Your part carries the driving pulley of a belt axis and takes its torque from a coupling. Positions run along the shaft from the belt's middle, plus toward the motor.

- Bearing with 8 mm bore: -14.4 to -9.4.
- Pulley, bore 12.99 mm, 12.8 wide, centred on 0, pressed on.
- Bearing with 15 mm bore: 10.2 to 15.2; its inner ring is 17.9 mm outside.
- Acetal coupling disc, 20 mm outside with a 9.5 mm hole: its face is at 20.2 and has a slot 4.03 wide and 2.8 deep.
- The 8 mm motor shaft pokes into the disc and ends at 21.4.

Bearings and pulley are all pushed on from the minus end. The shaft sees 0.6 N m in work and 1 N m at a stall, a belt pull of 215 N, and 1,240 rpm. The hole round the coupling is 20.6 mm. We need 1,500 a year.

Everything goes on from one end, so the diameters fall in that direction: 15 mm for the large bearing, 13.02 for the pulley, a 9.5 mm shoulder, then 8 mm. The pulley gets 0.03 mm of interference, and both bearing journals are 0.009 mm over size.

At 15.2 mm a collar of 17 mm stops the large bearing. It touches only the inner ring, which is 17.9 mm outside. Beyond it the shaft widens to 20 mm for the coupling and ends at 20.

On that face stand two lugs, 4 mm wide and 2.5 high, with 9.5 mm free between them for the motor shaft's end. They reach 2.3 mm into the disc's slot. At 1 N m each lug pushes with about 68 N on 12 mm² of acetal, under 6 N/mm².

C45 takes the press fits and the lugs without hardening. The shaft is turned from bar, then the lugs are milled.

The model, in FreeCAD:

```python
"""Drive shaft. Along z toward the motor: bearing 688, pulley, bearing 6802, collar, tongue of the coupling."""

import math

import FreeCAD as App
import Part
from FreeCAD import Vector

PULLEY_L, PULLEY_BORE = 12.8, 12.99  # pressed on the shaft
SHAFT_Y = 14                      # far end, from the axis' middle
JOURNAL_D, SHOULDER_D = 8, 9.5
TIGHT = 0.009
MAIN_BORE = 15
MAIN_Y = 10.2
COLLAR_D = 17
HUB_D, JAW_Y = 20, 20             # the shaft's end face, from the axis' middle
JAW_W, JAW_H, JAW_EYE = 4, 2.5, 9.5   # tongues, and the room round the motor's shaft
BEARING_W = 5                     # 688 and 6802
EDGE = 0.4


def tongue(z):
    """Two lugs of an Oldham coupling on a face at z, clear of the motor's shaft."""
    w = JAW_W / 2
    r_in, r_out = JAW_EYE / 2, HUB_D / 2
    x_in, x_out = math.sqrt(r_in**2 - w**2), math.sqrt(r_out**2 - w**2)
    a, b = Vector(x_in, -w, z), Vector(x_out, -w, z)
    c, d = Vector(x_out, w, z), Vector(x_in, w, z)
    outline = Part.Wire([
        Part.LineSegment(a, b).toShape(),
        Part.Arc(b, Vector(r_out, 0, z), c).toShape(),
        Part.LineSegment(c, d).toShape(),
        Part.Arc(d, Vector(r_in, 0, z), a).toShape(),
    ])
    lug = Part.Face(outline).extrude(Vector(0, 0, JAW_H))
    return [lug, lug.rotated(Vector(0, 0, 0), Vector(0, 0, 1), 180)]


z0, z1, z2, z3, z4 = -SHAFT_Y, -SHAFT_Y + BEARING_W - 0.4, -PULLEY_L / 2 - 0.2, PULLEY_L / 2, MAIN_Y + BEARING_W
seat = PULLEY_BORE / 2 + 0.015
far, near = (JOURNAL_D + TIGHT) / 2, (MAIN_BORE + TIGHT) / 2
points = [(0, z0), (far - EDGE, z0), (far, z0 + EDGE), (far, z1), (SHOULDER_D / 2, z1), (SHOULDER_D / 2, z2), (seat - EDGE, z2), (seat, z2 + EDGE), (seat, z3),
          (near - EDGE, z3), (near, z3 + EDGE), (near, z4), (COLLAR_D / 2, z4), (COLLAR_D / 2, z4 + 1.5), (HUB_D / 2, z4 + 1.5), (HUB_D / 2, JAW_Y), (0, JAW_Y)]
profile = Part.Face(Part.makePolygon([Vector(0, y, z) for y, z in points + points[:1]]))
shaft = profile.revolve(Vector(0, 0, 0), Vector(0, 0, 1), 360)

result = shaft.fuse(tongue(JAW_Y))
Part.show(result)
```
